In a rack case, graphics cards stand in a row across the width. Their brackets' tabs are screwed to this rail, which stops them tipping. x from the case's middle, y forward from the bracket face, z from the tabs' undersides; mm.

- Cards hang behind y = 0, with tabs lying forward over the rail; M3 tab screws at y 5.6.
- Two layouts on one rail: eight cards at 49.5 pitch or six at 69.3, both rows centred at x = 13. Each card has two screws 20.32 apart.
- Case sides 426 apart, with M3 screws through them at y 6.5 and 29.5, z −7.
- A fan 38 deep must drop in between the rail and a lip at y 69, anywhere within x ±205.
- Load: 60 N spread along the row, half the weight of eight cards.
- Indoors; 3,000 a year.

The fan sets the width: 69 − 38 leaves 31 mm, so the top is 30 wide and the gap 39. The front side screws lie at 29.5, too near that edge, so only the end tabs reach on to 36 mm, outside the fan's path.

The edge at y = 0 has no flange, because the brackets hang there. Stiffness comes from a 14 mm flange along the front. In 1.5 mm galvanised DX51D the section has an effective second moment of about 600 mm⁴, and 60 N spread over 426 mm bends it about 0.5 mm. The tabs bear some 24 mm behind that flange, so the rail twists too, by about 0.02 rad at mid-length. That lowers the tabs by about 0.5 mm more, 1 mm in all.

Two layouts need 28 screw places. Both rows share their end cards, and two more pairs of places fall within 0.6 mm of each other, so 22 threads do. Each is a drawn collar, 2.8 mm deep with the sheet. The turret punches and taps them, and three bends complete the rail.

CAD program (FreeCAD, mm):

```python
"""Card rail. Origin: on the top, midway between its screws. The edge at which the card brackets hang has no flange."""

import math

import FreeCAD as App
import Part
from FreeCAD import Vector

WIDTH = 428
T = 1  # the case's sheet
HEAVY_T, HEAVY_COLLAR_H = 1.5, 1.3  # the rail's sheet and bend radius; how far its collars stand out of the sheet
HEAVY_BEND = 2 * HEAVY_T
FIT = 0.2  # a side, between bent pieces that nest; their screws draw the sides up
INSIDE = WIDTH / 2 - T
SPAN = INSIDE - FIT  # half the length of what stands between the sides
STEP = 23
SLOT_PITCH = 20.32
BRACKET_SCREW = 5.6
BAR_W = 36
BAR_SCREW = 7
RAIL_W, RAIL_H = 30, 14  # a fan 38 deep drops in between the rail and the lip in front of it
CARDS, CARD_SPAN, CARD_X = (8, 6), 346.5, 13  # eight two-slot or six three-slot cards, evenly spread; their coolers face -x
X, Y, Z = Vector(1, 0, 0), Vector(0, 1, 0), Vector(0, 0, 1)

BAR_TAPS = [(-STEP / 2, 0), (STEP / 2, 0)]
EIGHT, SIX = (
    [CARD_X + (i / (n - 1) - 0.5) * CARD_SPAN + s * SLOT_PITCH / 2 for i in range(n) for s in (-1, 1)]
    for n in CARDS
)
BRACKET_X = EIGHT + [x for x in SIX if min(abs(x - other) for other in EIGHT) > 1]  # where two nearly meet, one thread serves both layouts
CARD_TAPS = [(x, BRACKET_SCREW - BAR_W / 2) for x in BRACKET_X]


def flange(corner, back, out, width, height, t=HEAVY_T, r=HEAVY_T):
    """A flange with its bend. corner: middle of the outside corner line; back: toward the sheet that it is bent from."""
    bend = r + t
    inner, outer = (bend - radius * math.sqrt(0.5) for radius in (r, bend))
    along = back.cross(out)
    start = corner - along * (width / 2)

    def at(x, y):
        return start + back * x + out * y

    edges = [
        Part.LineSegment(at(0, height), at(t, height)),
        Part.LineSegment(at(t, height), at(t, bend)),
        Part.Arc(at(t, bend), at(inner, inner), at(bend, t)),
        Part.LineSegment(at(bend, t), at(bend, 0)),
        Part.Arc(at(bend, 0), at(outer, outer), at(0, bend)),
        Part.LineSegment(at(0, bend), at(0, height)),
    ]
    profile = Part.Wire([edge.toShape() for edge in edges])
    return Part.Face(profile).extrude(along * width)


def collars(body, points, inward, d, t=HEAVY_T, h=HEAVY_COLLAR_H):
    """Tapped collars, drawn out of the sheet's far face."""
    rings = [Part.makeCylinder((d + t) / 2, h, point + inward * t, inward) for point in points]
    holes = [Part.makeCylinder(d / 2, 2 * max(t, h), point, inward) for point in points]
    return body.multiFuse(rings).cut(holes)


length, width = 2 * (SPAN - HEAVY_BEND), RAIL_W - HEAVY_BEND
middle = (width - BAR_W) / 2

rail = Part.makeBox(length, width, HEAVY_T, Vector(-length / 2, -BAR_W / 2, -HEAVY_T))
parts = [flange(Vector(0, RAIL_W - BAR_W / 2, 0), Y * -1, Z * -1, length - 2 * HEAVY_BEND, RAIL_H)]
for s in (-1, 1):
    parts.append(flange(Vector(s * SPAN, middle, 0), X * -s, Z * -1, width, RAIL_H))
    # the tabs reach on to the front screws
    parts.append(
        Part.makeBox(
            HEAVY_T,
            BAR_W,
            RAIL_H - HEAVY_BEND,
            Vector(s * (SPAN - HEAVY_T / 2) - HEAVY_T / 2, -BAR_W / 2, -RAIL_H),
        )
    )
rail = rail.multiFuse(parts).removeSplitter()

for s in (-1, 1):
    rail = collars(rail, [Vector(s * SPAN, y, z - BAR_SCREW) for y, z in BAR_TAPS], X * -s, 3)
rail = collars(rail, [Vector(x, y, 0) for x, y in CARD_TAPS], Z * -1, 3)

result = rail.removeSplitter()
Part.show(result)
```
